A slit collet, 22.98 mm outside, has to be squeezed onto a 19 mm servo shaft so that it carries 8 N m without slipping, and this ring does the squeezing. It turns at 3,000 rpm in a 52 mm bore and has 13.1 mm of length between a shoulder and a circlip. One M5 × 16 cap screw of class 12.9 closes it at 9 N m; a fitter reaches that screw with a 4 mm key through a hole square to the axis, midway along the ring and 15.5 mm to the side of the axis. 1,500 are made a year.

At 9 N m the M5 pulls about 9 kN. The ring is slit on one side only, so the far side acts as a hinge and each jaw is pressed with roughly twice that. With friction of 0.12 the shaft then holds about 40 N m, five times the need.

The screw's axis lies 15.5 mm out, in line with the access hole, which leaves 1.25 mm between its clearance hole and the 23 mm bore. The head seats 7 mm above the slit's middle in an open notch 10 mm wide. On the far side of the slit the thread gets about 8 mm. The head's corner sweeps a little outside the ring's 42 mm, and still clears the housing by 3.1 mm.

Notch, slit and screw put the ring out of balance, which matters at 3,000 rpm. A flat roughly opposite, 18.4 mm from the axis, corrects it.

The threads and the hinge are highly loaded, so it is tempered 42CrMo4, turned, milled for the notch and the flat, drilled, tapped, slit and blackened.

The model, in CadQuery:

```python
"""Clamp ring."""

import cadquery as cq

CHAMFER = 0.5
M5_D, M5_CLEARANCE = 5, 5.5
COLLET_D = 23
SLIT = 1.5
CLAMP_D, CLAMP_WIDTH = 42, 13
CLAMP_SCREW_OFFSET = 15.5
CLAMP_SCREW_SEAT = 7
CLAMP_NOTCH = 10
BALANCE_ANGLE, BALANCE_FLAT = 197, 18.4  # the flat's direction from the slit, and its distance from the axis

seat = cq.Plane((CLAMP_SCREW_OFFSET, CLAMP_SCREW_SEAT, CLAMP_WIDTH / 2), xDir=(1, 0, 0), normal=(0, 1, 0))

clamp = (
    cq.Workplane("XY")
    .circle(CLAMP_D / 2)
    .circle(COLLET_D / 2)
    .extrude(CLAMP_WIDTH)
    .edges("%CIRCLE")
    .chamfer(CHAMFER)
)

# An open notch takes the screw's head
notch = (
    cq.Workplane(seat)
    .center(CLAMP_NOTCH / 2, 0)
    .slot2D(2 * CLAMP_NOTCH, CLAMP_NOTCH)
    .extrude(CLAMP_D / 2)
)
clamp = clamp.cut(notch)

# Clearance down to the slit, thread beyond it
clamp = (
    clamp.copyWorkplane(cq.Workplane(seat))
    .pushPoints([(0, 0)])
    .cboreHole(M5_D, M5_CLEARANCE, CLAMP_SCREW_SEAT)
)
slit = cq.Workplane("XY").box(CLAMP_D, SLIT, CLAMP_WIDTH, centered=(False, True, False))
clamp = clamp.cut(slit)

# A flat opposite notch and slit balances the ring with its screw
flat = (
    cq.Workplane("XY")
    .box(CLAMP_D / 2, CLAMP_D, CLAMP_WIDTH, centered=(False, True, False))
    .translate((BALANCE_FLAT, 0, 0))
    .rotate((0, 0, 0), (0, 0, 1), BALANCE_ANGLE)
)
clamp = clamp.cut(flat)

result = clamp
```
